Live inner skin of a 15 kV elbow plug: it keeps electric stress out of the air round the joint, and locks the plug to its bushing.
- Datum: probe axis X and cable axis Z cross at 0; the bushing is on −X.
- Bushing nose: 33 mm across, ends at x = −30, with a rounded groove at x = −33. It must let go at 222 to 890 N.
- Copper lug: 15.5 mm across, from z = 8 to −67, crimped below z = −17. It enters from below.
- Probe: 12.7 mm, entering along X; its 7.5 mm pilot ends at x = 9.
- Cable insulation: 18 mm across, starts at z = −73.5.
- Earthed screen outside: radius 28.5 up to x = −25, falling to 23.5 at x = 12 and 18.5 at x = 20; leg radius 22. Leave 8 mm for insulation.
- 95 kV impulse. 50,000 a year.

Air beside the crimps is harmless only if everything round it has the same voltage. So this is conducting EPDM, and its 15 mm chamber squeezes the 15.5 mm head of the lug to make contact. Lower down the chamber opens to 16 mm, and the skirt runs to z = −81, 7.5 mm over the cable's insulation. The chamber's roof stops the lug at the right height.

The socket is 31 mm for the 33 mm nose. A round ring, 27.5 mm inside, drops into the groove and springs out under the pull. A separate latch would add pieces. The probe has a 13 mm passage, and its pilot a 9 mm blind pocket.

Outside, the leg's radius is 13 mm, which leaves 9 mm of insulation. All outer edges are rounded, with 6 mm at the back of the head, because a sharp live edge concentrates the field. The part is injected on two cores at a right angle, and the rounded ring strips off.

CAD program (build123d, mm):

```python
"""Insert."""

from functools import cache
from build123d import *

STACK_S6 = 30
FLOOR_X = -STACK_S6
BUSHING_NOSE_R = 16.5
SOCKET_SQUEEZE = 1
NOSE_R = BUSHING_NOSE_R - SOCKET_SQUEEZE
LOCK_X, LOCK_R = -33, 1.75
BORE_R = 8
INSERT_X, INSERT_BACK_X, INSERT_Z = -42, 13.5, -81
INSERT_R, INSERT_BACK_R, INSERT_LEG_R, INSERT_BLEND = 19.5, 15, 13, 6
CHAMBER_R, CHAMBER_Z, CHAMBER_LEAD = 7.5, -17, 4
PASSAGE_R, POCKET_R, POCKET_X = 6.5, 4.5, 9.5
LUG_TOP_Z = 8
EDGE = 0.5


def outline(*corners):
    """A face in the plane of symmetry through corners (x, z); a third number rounds that corner."""
    with BuildSketch(Plane.XZ) as face:
        Polygon(*[corner[:2] for corner in corners], align=None)
        for x, z, radius in (corner for corner in corners if len(corner) == 3):
            fillet(face.vertices().sort_by_distance((x, z, 0))[0], radius)
    return face.sketch


def turned(axis, *corners):
    with BuildPart() as body:
        revolve(outline(*corners), axis)
    return body.part


def elbow(head, leg, blend):
    """A head about X and a leg about Z, blended where they meet."""
    with BuildPart() as body:
        add(head)
        add(leg)
        fillet(new_edges(head, leg, combined=body.part), blend)
    return body.part


@cache
def insert_body():
    """The outside of the insert, rounded all over because it is live."""
    head = turned(Axis.X, (INSERT_X, 0), (INSERT_X, INSERT_R, 2), (INSERT_BACK_X, INSERT_BACK_R, INSERT_BLEND), (INSERT_BACK_X, 0))
    leg = turned(Axis.Z, (0, 0), (INSERT_LEG_R, 0), (INSERT_LEG_R, INSERT_Z, 3), (0, INSERT_Z))
    return elbow(head, leg, INSERT_BLEND)


def insert_socket():
    """The end of the socket, the passage for the probe and the pocket for its pilot."""
    with BuildPart() as socket:
        revolve(outline((INSERT_X, 0), (INSERT_X, NOSE_R), (FLOOR_X, NOSE_R, EDGE), (FLOOR_X, PASSAGE_R, 1), (0, PASSAGE_R),
                        (0, POCKET_R), (POCKET_X, POCKET_R, EDGE), (POCKET_X, 0)), Axis.X)
        with Locations((LOCK_X, 0, 0)):  # the locking ring drops into the groove of the bushing's nose
            Torus(NOSE_R, LOCK_R, rotation=(0, -90, 0), mode=Mode.SUBTRACT)
    return socket.part


def insert_chamber():
    """The chamber clears the crimps. It touches the lug's head, so that the air in it carries no stress, and its roof stops the lug."""
    return turned(Axis.Z, (0, LUG_TOP_Z), (CHAMBER_R, LUG_TOP_Z, EDGE), (CHAMBER_R, CHAMBER_Z), (BORE_R, CHAMBER_Z - CHAMBER_LEAD),
                  (BORE_R, INSERT_Z), (0, INSERT_Z))


with BuildPart() as insert:
    add(insert_body())
    add(insert_socket(), mode=Mode.SUBTRACT)
    add(insert_chamber(), mode=Mode.SUBTRACT)

result = insert.part
```
